This lid closes the encoder room of a servo motor, and comes off whenever the encoder is changed. Heights count from the plane on which it seats.

- It drops into a recess shaped as a cross: 92.6 mm across, arms 43.2 mm wide, inner corners cut off at 45°, 43.7 mm from the axis. The recess narrows by about 0.1 mm a side toward the seat.
- The rim round it stands 2 mm above the seat, and the lid's edge should not project.
- It rests on a rubber gasket and four 5.2 mm stops, each with an M3 thread, at radius 37.5 mm on the diagonals. Screw heads are 5.7 mm wide.
- The encoder, 50 mm in diameter and central, stands 3.3 mm above the seat and must not touch.
- The motor may end no more than 200.7 mm from its mounting face, so the lid may rise no more than 6.5 mm above the seat.
- Dust, 40 °C air, handling knocks; 5,000 a year.

A flat lid would strike the encoder, which stands 3.3 mm proud. Raising the whole rim would cost casting height all round, so only the middle is raised.

The cover is 2 mm 5052-H32 sheet, level with the rim, and is blanked, dished in one stroke, trimmed and pierced. The dish rises 4.5 mm inside, which leaves 1.2 mm over the encoder. Its flat roof is about 50 mm across underneath and its flanks lean at 55°. Both bends have an inside radius of 3 mm, one and a half times the sheet.

The flank and its bend end at a radius of about 32 mm. The screw heads begin at 34.6 mm, so they sit on flat metal. The outline follows the recess with 0.3 mm of play at the mouth, and 3.4 mm holes take the M3 screws.

The model, in build123d:

```python
"""Encoder cover. Pressed sheet, dished over the encoder"""

from math import cos, dist, radians, sin, sqrt, tan
from build123d import *

SQUARE, BODY_L = 98.4, 200.7
END_L = 40
FLANGE_T = 10.16
HOUSING_L = 155.5
RIB_IN = 24.5
CORE_DRAFT = 2.5
CAST_R = 1.5
REAR_H = 30.5
CORNER_FLAT = 46.6
RIM_INSET = 2.9
COVER_T, COVER_GAP, DISH_D, DISH_SLOPE, DISH_R = 2, 0.3, 53, 55, 3
COVER_SCREW_R = 37.5
COVER_HOLE = 3.4
HALF = SQUARE / 2
FACE_Z = END_L
HOUSING_Z = FACE_Z + FLANGE_T
REAR_Z = HOUSING_Z + HOUSING_L
TOP_Z = FACE_Z + BODY_L
COVER_Z = REAR_Z + REAR_H - COVER_T
DISH_H = TOP_Z - COVER_Z - COVER_T


def polar(r, angle):
    return r * cos(radians(angle)), r * sin(radians(angle))


def turned(corner, angle):
    """A corner (x, y, ...) turned about the axis."""
    (x, y, *rest), (c, s) = corner, polar(1, angle)
    return (x * c - y * s, x * s + y * c, *rest)


def mirrored(corners):
    """The same run of corners on the other side of the x axis, backward."""
    return [(x, -y, *rest) for x, y, *rest in corners[::-1]]


def lean(height, angle=CORE_DRAFT):
    return height * tan(radians(angle))


QUARTERS = (0, 90, 180, 270)
DIAGONALS = (45, 135, 225, 315)
COVER_SCREWS = [polar(COVER_SCREW_R, a) for a in DIAGONALS]


def outline(corners):
    """A face through corners (x, y), rounded where a third number gives a radius."""
    area = sum(a[0] * b[1] - a[1] * b[0] for a, b in zip(corners, [*corners[1:], corners[0]]))
    face = Face(Wire.make_polygon([c[:2] for c in (corners if area > 0 else corners[::-1])]))
    for r in sorted({c[2] for c in corners if len(c) > 2}):
        face = face.fillet_2d(r, [v for v in face.vertices() if any(c[2:] == (r,) and dist(c[:2], (v.X, v.Y)) < 1e-6 for c in corners)])
    return face


def section(corners):
    """A half section (radius, z), to be revolved about z."""
    return Plane.XZ * outline(corners)


def rear_corners(inset, r, boss=0, pad_wall=None):
    """The rear housing's outline, drawn in by inset: four sides between cut-off corners. boss and pad_wall serve other parts; this lid uses neither."""
    side, flat, arm, corners = HALF - inset, CORNER_FLAT - inset, RIB_IN - inset, []
    tip = COVER_SCREW_R - boss
    lobe = [turned(c, 45) for c in [(flat, -boss, 1), (tip, -boss, boss - 0.1), (tip, boss, boss - 0.1), (flat, boss, 1)]] if boss else []
    for a in QUARTERS:
        half = [(side, arm, r), (flat * sqrt(2) - arm, arm, CAST_R)]
        if pad_wall and a == 0:
            half = [(HALF - pad_wall, flat * sqrt(2) - HALF + pad_wall, r)]
        corners += [turned(c, a) for c in [*mirrored(half), *half, *lobe]]
    return corners


COVER_CORNERS = rear_corners(RIM_INSET + COVER_GAP, 2)


def dish_face(up, rim):
    """The cover's underside (up = 0) or its top (up = its thickness), from the axis out to the rim."""
    shift, run = lean(up, DISH_SLOPE / 2), DISH_H / tan(radians(DISH_SLOPE))
    return [(0, DISH_H + up), (DISH_D / 2 + shift, DISH_H + up, DISH_R + up), (DISH_D / 2 + run + shift, up, DISH_R + COVER_T - up), (rim, up)]


with BuildPart() as cover:
    revolve(section([*dish_face(0, SQUARE), *dish_face(COVER_T, SQUARE)[::-1]]), Axis.Z)
    extrude(outline(COVER_CORNERS), 2 * (DISH_H + COVER_T), mode=Mode.INTERSECT)
    with Locations(*COVER_SCREWS):
        Hole(COVER_HOLE / 2)

result = cover.part
```
